The fixed foot of a robot arm carries the output of its first drive, which hangs into it from above. Heights count from the underside. At 43 mm lies the drive's output face, looking down, with a 44 mm boss, 16 M4 screws on a 62 mm circle (18° steps, none on the X and Y axes) and a 4 mm dowel on X. Two curved steel plates, 4 mm thick and 8 mm wide, lie under the screws' heads. The drive's body is 92 mm across; a 112 mm band turns above 69.5 mm, and a seal of 94 to 103 mm needs a rebate 2.5 mm deep under it.

Below, a 121.9 mm spigot enters by 3 mm, six M6 screws sit on a 138 mm circle from X, and two 6 mm dowels at 30° and 210°. A 2 mm lid closes the underside. An M20 × 1.5 cable socket enters at 150°, 25 mm up. The moment reaches 270 N m, splashes occur, and 800 are needed yearly.

The part needs a wide foot, a narrower top and a hollow for cables, so at this volume I sand-cast it in A356-T6 and mill only the seats. Its flank flares from 112 mm under the band to 156 mm at the foot. The top stands at 69 mm, which leaves a 0.5 mm running gap.

A 7 mm web between 36 and 43 mm height carries the drive. Its screws go in from below, where a milled seat 71 mm across bears their clamping force through the steel plates; bare heads would dent the casting. The pocket above is 94 mm wide, 1 mm clear of the drive all round.

The six M6 screws sit in open recesses on a 10 mm foot, so a key reaches them from outside.

The underside has a 122 mm recess, 7 mm deep. It centres the base on the spigot and also takes the lid, with an O-ring groove and six M3 threads. The socket gets a flat spot face, 29 mm across, so that its seal lies true on the curved flank. Paint covers the outside.

CAD program (CadQuery, mm):

```python
"""Base."""

import math
import cadquery as cq

SHOULDER_HEIGHT = 220
SEAM = 0.5  # running gap between a band and the link beside it
BAND_FLANGE, BAND_ROOM = 1, 0.5  # a band's flange covers the gear's screws, and the seam's seal runs on it
SEAM_WIDTH = 4.5
SEAM_DEPTH = 2.5
DOWEL_PLAY = 0.03
PITCH = {3: 0.5}
TAP_DRILL = {3: 2.5}
CLEAR = {4: 4.5, 6: 6.6}
HEAD = {4: (7, 3)}  # ISO 4762: head and key
M3_THREAD = 7
LINK_DOWEL_D = 4
STAND_DOWEL_D, STAND_DOWEL_LENGTH = 6, 16  # two under the base
FINE_DEPTH = 1.2
FINE_WIDTH = 2
SPOT_DEPTH = 1.5  # the screw seats behind a link's web


class Joint:
    """The sizes of one frame of joint, and the heights that follow from them."""

    def __init__(s, d, roll_seat, body_d, gear_length, gear_t, screw, carrier_t, output_t, pilot, web, link_pcd, link_screw, link_screws):
        s.d, s.roll_seat = d, roll_seat
        s.pilot, s.link_pcd, s.link_screw, s.link_screws = pilot, link_pcd, link_screw, link_screws
        s.band = carrier_t + gear_t + screw + BAND_ROOM + BAND_FLANGE
        s.link_face = s.band + SEAM
        s.out = carrier_t + gear_length
        s.web_front = s.out + output_t
        s.web_back = s.web_front + web
        s.pocket_d = body_d + 2
        s.seam_d = s.pocket_d + 2 * SEAM_WIDTH
        s.seam_floor = s.link_face + SEAM_DEPTH
        s.pressure_width = HEAD[link_screw][0] + 1
        s.spot_d = link_pcd + s.pressure_width + 1


LARGE = Joint(
    d=112, roll_seat=136,  # shoulder
    body_d=92, gear_length=35, gear_t=6, screw=4,  # gear
    carrier_t=3,  # cartridge
    output_t=3, pilot=44, web=7, link_pcd=62, link_screw=4, link_screws=16)  # output
BASE_D, BASE_FOOT, BASE_BULGE = 156, 16, 2
BASE_TOP = SHOULDER_HEIGHT - LARGE.roll_seat - LARGE.link_face
BASE_PCD, BASE_SCREWS, BASE_SEAT, BASE_RECESS = 138, 6, 10, 12
BASE_ROOM_D, BASE_ROOM_HEIGHT, BASE_PILOT, BASE_PILOT_DEPTH = 96, 22, 122, 7
LID_PCD = 112
LID_SCREWS = 6
LID_SEAL = 102
SOCKET_DEPTH, SOCKET_WAY = 12, 34
SOCKET_ANGLE, SOCKET_Z, SOCKET_FACE, SOCKET_THREAD, SOCKET_PITCH, SOCKET_SPOT = 150, 25, 70, 20, 1.5, 29


def polar(r, angle, z=0):
    return cq.Vector(r * math.cos(math.radians(angle)), r * math.sin(math.radians(angle)), z)


def circle_of(pcd, count, start=0):
    """The (x, y) of holes on a bolt circle."""
    return [(p.x, p.y) for p in (polar(pcd / 2, start + 360 * k / count) for k in range(count))]


def discs(spots, d, z0, z1):
    return cq.Workplane("XY", origin=(0, 0, z0)).pushPoints(spots).circle(d / 2).extrude(z1 - z0)


def drilled_depth(m, thread):
    return thread + round(4 * PITCH[m] * 2) / 2


def turned(corners):
    """A round piece from its half section as (diameter, z)."""
    return (cq.Workplane("XZ").polyline([(d / 2, z) for d, z in corners]).close()
            .revolve(360, (0, 0, 0), (0, 1, 0)))


def link_holes(s):
    """A link's screws stand in four groups; the gaps take the dowel and the output flange's own screws."""
    return [spot for k, spot in enumerate(circle_of(s.link_pcd, s.link_screws + 4)) if k % (s.link_screws // 4 + 1)]


def link_dowel(s):
    return s.link_pcd / 2, 0


BASE_HUB = SHOULDER_HEIGHT - LARGE.roll_seat


def gear_seat(s):
    """The seal's rebate, pocket, pilot, screw holes with their seat, and dowel hole by which a link sits on a gear."""
    through = s.web_back + SPOT_DEPTH + 0.5
    return (
        turned([(0, s.link_face - 1), (s.seam_d, s.link_face - 1), (s.seam_d, s.seam_floor), (s.pocket_d, s.seam_floor), (s.pocket_d, s.web_front),
                (s.pilot + 1, s.web_front), (s.pilot, s.web_front + 0.5), (s.pilot, s.web_back), (s.spot_d, s.web_back), (s.spot_d, through), (0, through)])
        .union(discs(link_holes(s), CLEAR[s.link_screw], s.web_front - 0.5, through))
        .union(discs([link_dowel(s)], LINK_DOWEL_D + DOWEL_PLAY, s.web_front - 0.5, through))
    )


def base_outside():
    """The flared flank, as (diameter, z) from the foot to the band."""
    return [(BASE_D + (LARGE.d - BASE_D) * t + 8 * BASE_BULGE * t * (1 - t), BASE_FOOT + (BASE_TOP - BASE_FOOT) * t) for t in (0, 0.5, 1)]


BASE_WEB = BASE_HUB - LARGE.web_back
SOCKET_PLACE = cq.Plane(origin=polar(SOCKET_FACE, SOCKET_ANGLE, SOCKET_Z), xDir=(0, 0, -1), normal=polar(1, SOCKET_ANGLE))


def base_skin():
    foot, middle, top = [(d / 2, z) for d, z in base_outside()]
    return (
        cq.Workplane("XZ")
        .moveTo(0, 0)
        .lineTo(BASE_D / 2, 0)
        .lineTo(*foot)
        .threePointArc(middle, top)
        .lineTo(0, BASE_TOP)
        .close()
        .revolve(360, (0, 0, 0), (0, 1, 0))
    )


LID_HOLES, BASE_DOWELS = circle_of(LID_PCD, LID_SCREWS, 15), circle_of(BASE_PCD, 2, 30)


def base_room():
    """The hollow as cast."""
    roof = BASE_WEB - SPOT_DEPTH
    return (
        turned([(0, 0), (BASE_ROOM_D, 0), (BASE_ROOM_D, BASE_ROOM_HEIGHT), (LARGE.spot_d + 14, roof), (0, roof)])
        .edges("%CIRCLE and (not <Z)")
        .fillet(6)
    )


def socket_bore(d, length):
    return cq.Workplane(SOCKET_PLACE).circle(d / 2).extrude(length)


groove = LID_SEAL + 2 * FINE_WIDTH
base = (
    base_skin()
    .cut(base_room())
    .cut(turned([(0, -1), (BASE_PILOT + 3, -1), (BASE_PILOT, 0.5), (BASE_PILOT, BASE_PILOT_DEPTH), (0, BASE_PILOT_DEPTH)]))
    .cut(turned([(d, BASE_PILOT_DEPTH + z) for d, z in ((LID_SEAL, -1), (LID_SEAL, FINE_DEPTH), (groove, FINE_DEPTH), (groove, -1))]))
    # blind threads for the lid, with their deeper tap holes
    .cut(discs(LID_HOLES, 3, BASE_PILOT_DEPTH - 0.1, BASE_PILOT_DEPTH + M3_THREAD))
    .cut(discs(LID_HOLES, TAP_DRILL[3], BASE_PILOT_DEPTH, BASE_PILOT_DEPTH + drilled_depth(3, M3_THREAD)))
    .cut(gear_seat(LARGE).rotate((0, 0, 0), (1, 0, 0), 180).translate((0, 0, BASE_HUB)))
    .cut(discs(circle_of(BASE_PCD, BASE_SCREWS), CLEAR[6], -1, BASE_SEAT))
    .cut(discs(BASE_DOWELS, STAND_DOWEL_D + DOWEL_PLAY, -1, STAND_DOWEL_LENGTH / 2 + 1))
)

recesses = (
    cq.Workplane("XY", origin=(0, 0, BASE_SEAT))
    .polarArray(BASE_PCD / 2 + 10, 0, 360, BASE_SCREWS)
    .slot2D(20 + BASE_RECESS, BASE_RECESS)
    .extrude(BASE_TOP)
)
base = (
    base.cut(recesses)
    .cut(socket_bore(SOCKET_SPOT, 12))
    .cut(socket_bore(SOCKET_THREAD, -SOCKET_DEPTH))
    .cut(socket_bore(SOCKET_THREAD - SOCKET_PITCH, -SOCKET_WAY))
)

result = base
```
